Hinge pins for a robot's plastic track: 256,000 a year.

- Two links interleave with nine knuckles, 37.6 mm over their end faces. The outermost knuckles are 2.5 mm wide.
- Five knuckles belong to the link that holds the pin, with holes of 1.25 mm, plus or minus 0.035. The other four have 1.4 mm holes and must turn freely.
- The pin goes in from one side by hand tool and must not creep out in use. The customer must be able to push it out again from its far end, at any hinge.
- The links' shoes are 40 mm wide. Nothing may stand out beyond them.
- Pull across the hinge: 14 N running and 45 N stalled, shared by eight shear planes.
- No lubrication; grit and occasional damp.

The pin has to slip through eight knuckles and grip in one. Its shank is therefore 1.2 mm, under the smallest hole of 1.215, and only the last 2 mm below the head are knurled, to 1.34 over the crests. With 0.015 either way on the knurl, it bites by 0.04 to 0.14 mm in the first knuckle. A push on the far end has just that short grip to overcome.

Strength doesn't decide the diameter: 45 N over eight planes of 1.13 mm² is 5 MPa.

Heading from wire suits the quantity and wastes little, and stainless 304 stands damp. The head is 2 mm across and 0.6 thick. With 37.6 mm below it the pin is 38.2 long, so it stays inside the 40 mm shoes. A point, tapering to 0.6 mm over the last 0.6, finds its way from knuckle to knuckle. The pin is blackened.

CAD program (CadQuery, mm):

```python
"""Track pin. Any pin opens the loop: a spare pin set on its point pushes the knurl out, and the head then stands proud."""

import cadquery as cq

PIN_D, PIN_LENGTH, PIN_HEAD, PIN_CHAMFER, PIN_POINT = 1.2, 37.6, (2, 0.6), 0.2, (0.6, 0.6)
PIN_NECK, PIN_NECK_LEAD = (1.34, 2), 0.2  # over the crests of its knurl, which bite into the first knuckle only


def pin_outline():
    """(radius, z) from the point to the top of the head."""
    end, neck = PIN_LENGTH / 2, PIN_LENGTH / 2 - PIN_NECK[1]
    top, head = end + PIN_HEAD[1], PIN_HEAD[0] / 2
    return [(0, -end), (PIN_POINT[0] / 2, -end), (PIN_D / 2, PIN_POINT[1] - end), (PIN_D / 2, neck - PIN_NECK_LEAD), (PIN_NECK[0] / 2, neck), (PIN_NECK[0] / 2, end),
            (head, end), (head, top - PIN_CHAMFER), (head - PIN_CHAMFER, top), (0, top)]


result = cq.Workplane("XZ").polyline(pin_outline()).close().revolve(360, (0, 0, 0), (0, 1, 0))
```
